A front castor of our rack robot sits on a hinged arm whose tail rests on the drive wheel's arm behind it. This is the arm's plate, 600 a year. All positions are x forward and z up from the floor under the drive axle.

The pivot's boss has a 32 spigot and is welded in at (175, 57). The castor's seat, 10 thick with its underside at z = 98, is welded in at x = 265; the castor's axis lies 41 to one side of the plate's middle, with a trail of 20 that swings round in reverse. The rear arm has a nose of R55 about (7, 107) and a level top at z = 162. A buffer, 16 high with an M6 x 10 stud, goes between the two at x = -8. A cable duct lies at z = 211. A fixed 18 mm screw head at (97, 93) must end the swing at 2 degrees each way.

Loads: castor 2.2 kN up and 2.0 kN either way on a step, times 1.5 for shock; buffer 1.1 kN.

The shape follows from reaching over the rear arm's nose and staying under the duct. With 16 of buffer on a top at 162, the tail's underside is at 178. I make the tail 22 deep, so its top is at 200. A swing of 2 degrees lifts the tip by 7, and 4 remain to the duct.

The throat has a radius of 60 and, with both arms level, keeps at least 10 from the nose. The tail is weakest near x = 30, where it is about 25 deep, and 1.1 kN at 38 mm gives only 40 MPa.

The castor's end is what loads the steel. In reverse the castor trails outward, and a step then bends the neck with 80 MPa in the plate's plane and 108 across it. With the shock that is 282 MPa, so the plate is 10 mm S355, with an R40 hollow at the neck.

It is laser cut, with openings for boss, seat and a 24 mm stop hole. The buffer's M6 thread is cut into the tail's lower edge after welding.

CAD program (CadQuery, mm):

```python
"""Rocker. Lies flat: its y is the robot's height. Its tail reaches over the bogie's nose."""

import math
import cadquery as cq

PITCH = {3: 0.5, 4: 0.7, 5: 0.8, 6: 1, 8: 1.25, 10: 1.5, 12: 1.75}
TAP_DRILL, THREAD_DEPTH = {4: 3.3, 5: 4.2, 6: 5, 8: 6.8, 10: 8.5, 12: 10.2}, {4: 12, 5: 12, 6: 13, 10: 26}  # depth of blind threads
WEB_T = 10
TAB_PLAY = 0.2
WHEEL_D = 200
AXLE_Z = WHEEL_D / 2
PIVOT_X = 175
PIVOT_Z = 57
ARM_T = 10
ARM_WAIST, ARM_END, ARM_HEEL, ARM_FILLET = 134, (80, 118), 23, 12  # top at the pivot; bottom and top at the castor; reach under the pivot
ARM_NECK_R = 40  # the hollow between pivot and castor
BOGIE_ROUND = 62
ROCKER_GAP, ROCKER_KNEE, ROCKER_TIP, ROCKER_THROAT = 10, 135, 22, 60  # room before the bogie; where its top turns up; depth of its tail; radius under that
BUFFER_X, BUFFER_D, BUFFER_H, BUFFER_STUD = -8, 16, 16, (6, 10)
BOSS_SPIGOT = 32
ARM_STOP_HOLE = 24
ARM_STOP_REACH = 86
ARM_STOP_ANGLE = 25
SEAT_W, SEAT_TAB = 80, 50
CASTOR_X = 265
CASTOR_H = 98


def polar(radius, angle):
    return radius * math.cos(math.radians(angle)), radius * math.sin(math.radians(angle))


def blind_thread(seat, size):
    """Tapped hole that goes down the -z of its seat, over its deeper core hole."""
    thread = seat.circle(size / 2).extrude(-THREAD_DEPTH[size])
    core = seat.circle(TAP_DRILL[size] / 2).extrude(-(THREAD_DEPTH[size] + 3 * PITCH[size]))
    return thread.union(core)


STOP_U, STOP_V = polar(ARM_STOP_REACH, 180 - ARM_STOP_ANGLE)
CROWN_Z, ARM_TIP = AXLE_Z + BOGIE_ROUND, CASTOR_X + SEAT_W / 2
BUFFER_SEAT = cq.Workplane("XZ", origin=(BUFFER_X, CROWN_Z + BUFFER_H, ARM_T / 2))  # under the rocker's tail, as that lies flat
ARM_NECK = (ARM_TIP - SEAT_W - 10, ARM_END[0])
ARM_OUTLINE = [(PIVOT_X - ARM_HEEL, PIVOT_Z - ARM_HEEL), (PIVOT_X + ARM_HEEL, PIVOT_Z - ARM_HEEL), ARM_NECK, (ARM_TIP, ARM_END[0]), (ARM_TIP, ARM_END[1])]

# For the castor seat's tab, the boss and the stop screw's head
arm_openings = (
    cq.Workplane("XY")
    .moveTo(CASTOR_X, CASTOR_H + WEB_T / 2)
    .rect(SEAT_TAB + TAB_PLAY, WEB_T + TAB_PLAY)
    .moveTo(PIVOT_X, PIVOT_Z)
    .circle((BOSS_SPIGOT + TAB_PLAY) / 2)
    .moveTo(PIVOT_X + STOP_U, PIVOT_Z + STOP_V)
    .circle(ARM_STOP_HOLE / 2)
    .extrude(ARM_T)
)

throat, under, tip = BOGIE_ROUND + ROCKER_GAP, CROWN_Z + BUFFER_H, BUFFER_X - BUFFER_D
outline = ARM_OUTLINE + [
    (ROCKER_KNEE, ARM_WAIST),
    (BOGIE_ROUND, under + ROCKER_TIP),
    (tip, under + ROCKER_TIP),
    (tip, under),
    (throat, under),
    (throat, PIVOT_Z + ARM_HEEL / 2),
]
hollows = {(throat, under): ROCKER_THROAT, ARM_NECK: ARM_NECK_R}

rocker = cq.Workplane("XY").polyline(outline).close().extrude(ARM_T)
for x, y in outline:
    radius = hollows.get((x, y), ARM_FILLET if x > 0 else ARM_FILLET / 3)
    rocker = rocker.edges(cq.selectors.NearestToPointSelector((x, y, ARM_T / 2))).fillet(radius)

result = rocker.cut(arm_openings).cut(blind_thread(BUFFER_SEAT, BUFFER_STUD[0]))
```
